A conveyor's driven shaft drops out downward for cleaning, so the guard cheek beside its sprockets has an open slot below the shaft. Something must close that slot whenever the shaft is in place. It must not be possible to leave it off. Sizes are in mm from the shaft's axis.

- The cheek's slot is 36 wide and runs down to 90 below the axis at its deeper edge.
- The shaft is up to 30 in diameter there.
- The shaft's bearing plate drops out with it. The plate's inner face is 31.4 outside the cheek's inner face.
- Between them stands the frame's side, with a slot 51 wide, open below.
- The belt's edge runs 4.2 inside the cheek's inner face, which nothing may pass.
- On one side, a screw in the bearing plate, 50 below the axis, is 25 long. It must go in from beside the closure and be turned with a 5 key.
- The closure carries no belt load. It is hosed every shift.
- 120 a year.

If the closure belongs to the bearing plate, it comes and goes with the shaft and nobody can forget it. I make it an L-shaped tongue of 4 mm stainless 304, laser-cut, bent once and welded to the plate by its foot.

The upright leaf is 30 mm wide, which leaves 3 mm on each side in the cheek's slot: too narrow for a finger, yet enough to drop freely. Its inner face is flush with the cheek's, so the belt keeps its 4.2 mm.

The top is hollowed to a radius of 18 mm, 3 mm clear of the largest shaft. Its two tips are rounded by 1 mm.

The foot sits 90 mm below the axis, at the bottom of the cheek's slot. It runs outward through the frame's 51 mm slot with about 10 mm on each side.

Between leaf and plate 27.4 mm stays open, so the 25 mm screw can be slipped in from the side. An 8 mm hole in the leaf lets its key through.

The model, in OpenSCAD:

```openscad
// Slot filler. Its foot is welded to a drive plate at y = 0, so it goes in and out with the head, and cannot be left off.

$fn = 96;
eps = 0.01;

HALF_W = 175;  // centre line to the outer face of a side
ABUTMENT_D = 30;
SHEET_T = 2.7;
SPACER_LEN = 2 * (HALF_W - SHEET_T);
STANDOFF_LEN = 13;
PLATE_T = 4;
PLATE_BEND_R = 5;
NIP_SHAFT_HOLE = ABUTMENT_D + 6;
NIP_Y = SPACER_LEN / 2 - STANDOFF_LEN;  // centre line to the outer faces of the guard cheeks
NIP_SPACER_LEN = 2 * (NIP_Y - SHEET_T);
// a tongue on each drive plate fills the head guard's drop-out slot
FILLER_W = NIP_SHAFT_HOLE - 6;
FILLER_DROP = 90;
FILLER_TIP_R = 1;
FILLER_KEY_HOLE = 8;
FILLER_REACH = HALF_W + STANDOFF_LEN - NIP_SPACER_LEN / 2;  // from the drive plate to the guard's inner face
POST_Z = -50;

// The section of the folded sheet, with y to the right and z up.
module folded() {
    bottom = -FILLER_DROP - PLATE_T / 2;
    outer_r = PLATE_BEND_R + PLATE_T;

    module inside_bend()
        translate([-FILLER_REACH + outer_r, bottom + outer_r])
            square([FILLER_REACH, FILLER_DROP]);

    intersection() {
        translate([-FILLER_REACH, bottom])
            square([FILLER_REACH, -bottom]);
        difference() {
            offset(r = outer_r) inside_bend();
            offset(r = PLATE_BEND_R) inside_bend();
        }
    }
}

// The side view, with x to the right and z up; it runs on below the foot.
module elevation() {
    length = FILLER_DROP + PLATE_T;

    difference() {
        offset(r = FILLER_TIP_R) offset(delta = -FILLER_TIP_R)
            difference() {
                translate([-FILLER_W / 2, -length])
                    square([FILLER_W, length]);
                circle(d = NIP_SHAFT_HOLE);
            }
        // lets the key through to the screw of the motor post below the shaft
        translate([0, POST_Z])
            circle(d = FILLER_KEY_HOLE);
    }
}

module filler() {
    intersection() {
        rotate([90, 0, 90])
            linear_extrude(height = FILLER_W + 2 * eps, center = true)
                folded();
        translate([0, eps, 0])
            rotate([90, 0, 0])
                linear_extrude(height = FILLER_REACH + 2 * eps)
                    elevation();
    }
}

filler();
```
